- Closes a service opening in the top of a mobile robot's base, and carries two connectors.
- The opening is 62 x 168 mm with R12 corners, in an aluminium plate 10 mm thick. Its centre is the datum, with x across and y along.
- At (15, 0): a sealed panel socket with an M20 barrel that reaches 12 mm below its collar, held by a nut 4 mm thick.
- At (20, 55): an antenna on an SMA bulkhead socket, barrel 10 mm long below its collar, nut 2.5 mm.
- A plate beside the cover leaves 50 mm from the centre toward -x, and 105 mm either way in y.
- Load: plugs are screwed on and pulled off by hand.
- Drips must not run into the base (IP21). Technicians open it for service.
- 400 a year.

A flat lid does this job, so the choices are overlap, thickness and material. I make it 90 x 200 mm. It overlaps the opening by 14 mm at the sides and 16 mm at the ends, and stays 5 mm clear of the plate beside it.

Four M3 screws at 76 x 184 mm go into the thick plate, 7 and 8 mm outside the opening's edges. They come out from above for service.

The sheet is 2 mm 5052 aluminium. That leaves enough thread for both connector nuts: 10 mm on the M20 socket and 8 mm on the antenna. The holes are 20.3 and 6.5 mm, close round their threads, so that the connectors' collars cover them.

Laser cutting makes outline and holes in one step, and no bend is needed. The corners are rounded to R8. Tumbling takes the edges off for the hands that lift the lid, and bare 5052 needs no coating indoors. There is no seal under the lid, so IP21 has to be tested at this joint.

CAD program (CadQuery, mm):

```python
"""Compartment cover."""

import cadquery as cq

HATCH_LID = (90, 200)
HATCH_T = 2
HATCH_SCREWS = (76, 184)
ANTENNA_AT, PORT_AT = (20, 55), (15, 0)  # on the compartment cover
PORT_THREAD = 20
CLEAR = {3: 3.4, 4: 4.5, 5: 5.5, 6: 6.6, 8: 9, 10: 11}

cover = (
    cq.Workplane("XY")
    .box(*HATCH_LID, HATCH_T, centered=(True, True, False))
    .edges("|Z")
    .fillet(8)
)
holes = (
    cq.Workplane("XY")
    .rarray(*HATCH_SCREWS, 2, 2)
    .circle(CLEAR[3] / 2)
    .extrude(HATCH_T)
    .pushPoints([ANTENNA_AT])
    .circle(6.5 / 2)  # SMA bulkhead socket
    .extrude(HATCH_T)
    .pushPoints([PORT_AT])
    .circle((PORT_THREAD + 0.3) / 2)
    .extrude(HATCH_T)
)

result = cover.cut(holes)
```
